Two tapered roller bearings, 25 mm bore and 47 mm outside, carry a robot's tool flange in a bore of 46.96 mm. The backs of their outer rings face each other 17 mm apart, and this piece keeps them there; on those faces the ring's metal starts at 37.4 mm diameter. With the first ring's back as datum, a turning sleeve of 31 mm outside diameter fills the same 17 mm between the inner rings. The difference in length between the two sets the bearings' preload. If that difference is wrong, up to 11 kN can press through this piece. It sits in gear oil. Each arm has one, which makes 1,000 a year.

Length is the size that matters, so I want a plain ring that is easy to face. It is turned from C45 tube, 17 mm long, and faced as a pair with the inner sleeve, so a fault in one length can't alter the preload unseen.

The outside is 46.8 mm. That is 0.16 mm less than the bore, so it slides in by hand after the first outer ring and still lies nearly central. The 41 mm bore clears the turning sleeve by 5 mm all round and keeps the whole end face on the metal of the bearing rings.

Both ends have 0.5 mm chamfers, which leave about 260 mm² of contact. Even the full 11 kN gives only 42 MPa, so the steel needs no hardening.

The part in build123d (millimetres):

```python
"""Neck spacer. Its axis is z; the back of the first outer ring, the datum, lies at z = 70, and that of the second at z = 87."""

import math
from typing import NamedTuple
from build123d import *

LEAD_IN = 0.5
NECK_BEARINGS = (55, 87)
TAPER_BEARING = (25, 47, 15)
Y = Vector(0, 1, 0)
Z = Vector(0, 0, 1)


def spot(axis, level, u=0, v=0):
    """The point at a level along an axis; u and v are the other two coordinates, in the order x, y, z."""
    return Vector(level, u, v) if axis.X else Vector(u, level, v) if axis.Y else Vector(u, v, level)


def polar(r, angle, centre=(0, 0)):
    return centre[0] + r * math.cos(math.radians(angle)), centre[1] + r * math.sin(math.radians(angle))


def oblong(u0, u1, v0, v1, r=0):
    return [(u0, v0, r), (u1, v0, r), (u1, v1, r), (u0, v1, r)]


def outline(axis, level, corners):
    """A face across an axis, from corners (u, v) or (u, v, radius)."""
    points = [spot(axis, level, *c[:2]) for c in corners]
    ends, edges = [], []
    for k, (p, c) in enumerate(zip(points, corners)):
        r = c[2] if len(c) > 2 else 0
        a, b = (points[k - 1] - p).normalized(), (points[(k + 1) % len(points)] - p).normalized()
        half = math.radians(a.get_angle(b)) / 2
        ends.append((p + a * (r / math.tan(half)), p + b * (r / math.tan(half)), r and p + (a + b).normalized() * (r / math.sin(half) - r)))
    for k, (start, end, middle) in enumerate(ends):
        if (start - end).length > 1e-6:
            edges.append(Edge.make_three_point_arc(start, middle, end))
        if (end - ends[(k + 1) % len(ends)][0]).length > 1e-6:
            edges.append(Edge.make_line(end, ends[(k + 1) % len(ends)][0]))
    return Face(Wire(edges))


def inset(corners, by):
    """The same corners with every side moved inward."""
    points = [Vector(*c[:2]) for c in corners]
    hand = math.copysign(1, sum(points[k - 1].cross(p).Z for k, p in enumerate(points)))
    moved = []
    for k, (p, c) in enumerate(zip(points, corners)):
        a, b = (p - points[k - 1]).normalized(), (points[(k + 1) % len(points)] - p).normalized()
        q = p + Z.cross(a + b) * (hand * by / (1 + a.dot(b)))
        r = c[2] if len(c) > 2 else 0
        moved.append((q.X, q.Y, r and max(r - by * math.copysign(1, hand * a.cross(b).Z), 2)))
    return moved


def lofted(axis, sections, ruled=True):
    """A solid through sections (level, corners)."""
    return Solid.make_loft([outline(axis, level, corners).outer_wire() for level, corners in sections], ruled)


def prism(axis, start, end, corners, draft=0):
    if draft:
        return lofted(axis, [(start, corners), (end, inset(corners, abs(end - start) * math.tan(math.radians(draft))))])
    return Solid.extrude(outline(axis, start, corners), spot(axis, end - start))


def chamfered(profile):
    """Corners (radius, z) of a turned profile that is given as (diameter, z) or (diameter, z, chamfer)."""
    points, corners = [Vector(c[0] / 2, c[1]) for c in profile], []
    for k, (p, c) in enumerate(zip(points, profile)):
        near = [p + (q - p).normalized() * c[2] for q in (points[k - 1], points[(k + 1) % len(points)])] if len(c) > 2 else [p]
        corners += [(q.X, q.Y) for q in near]
    return corners


def half_section(profile):
    return outline(Y, 0, chamfered(profile))


def sleeve(bore, outside, start, end, edge=LEAD_IN):
    return [(bore, start, edge), (outside, start, edge), (outside, end, edge), (bore, end, edge)]


def cut(*solids):
    add(list(solids), mode=Mode.SUBTRACT)


def machine(features):
    for out in dict.fromkeys(tuple(feature.out) for feature in features):
        cut(*[solid for feature in features if tuple(feature.out) == out for solid in feature.solids()])


PRESSURE = math.radians(20)
BACKLASH = 0.04  # mm off each spur tooth
KEY_DEPTHS = {4: (2.5, 1.8), 5: (3, 2.3), 6: (3.5, 2.8), 8: (4, 3.3)}  # DIN 6885: in the shaft, in the hub


def half_tooth(r, module, teeth, backlash):
    """Half the angle that an involute tooth takes up at a radius."""
    pressure = math.acos(min(module * teeth / 2 * math.cos(PRESSURE) / r, 1))
    return (math.pi / 2 - backlash / module) / teeth + math.tan(PRESSURE) - PRESSURE - math.tan(pressure) + pressure


def tooth_gaps(module, teeth, level, backlash):
    """What the hob takes from round a spur gear; a tooth points along +x."""
    pitch = module * teeth / 2
    root, tip = pitch - 1.25 * module, pitch + 1.05 * module
    foot = max(root, pitch * math.cos(PRESSURE))
    edges = []
    for k in range(teeth):
        def point(r, side, k=k):
            return Vector(*polar(r, 360 * k / teeth + side * math.degrees(half_tooth(r, module, teeth, backlash))), level)
        for side in (-1, 1):
            edges.append(Edge.make_three_point_arc(*(point(r, side) for r in (foot, pitch, tip))))
            if foot > root:
                edges.append(Edge.make_line(point(root, side), point(foot, side)))
        edges += [Edge.make_line(point(tip, -1), point(tip, 1)), Edge.make_line(point(root, 1), point(root, -1, k + 1))]
    return Face(Wire.make_circle(tip + module, Plane.XY.offset(level)), [Wire(edges)])


class Round(NamedTuple):
    """A turned piece: its profile, and what is cut into it afterwards."""
    profile: list
    features: list = []
    teeth: tuple = ()  # module, count, from, to
    keyway: tuple = ()  # bore, width, and where it ends if it is blind
    backlash: float = BACKLASH


NECK_SPACER = Round(sleeve(41, TAPER_BEARING[1] - 0.2, NECK_BEARINGS[0] + TAPER_BEARING[2], NECK_BEARINGS[1]))


def point(frame, *p):
    return [round(v, 4) for v in (frame * Pos(Vector(*p))).position]


piece = NECK_SPACER

with BuildPart() as part:
    revolve(half_section(piece.profile), Axis.Z)
    machine(piece.features)
    if piece.keyway:
        bore, key, *blind = piece.keyway
        ends = [c[1] for c in piece.profile]
        cut(prism(Z, min(ends), max(blind or ends), oblong(0, bore / 2 + KEY_DEPTHS[key][1], -key / 2, key / 2)))
    if piece.teeth:
        module, count, start, end = piece.teeth
        extrude(tooth_gaps(module, count, start, piece.backlash), end - start, dir=Z, mode=Mode.SUBTRACT)

result = part.part
```
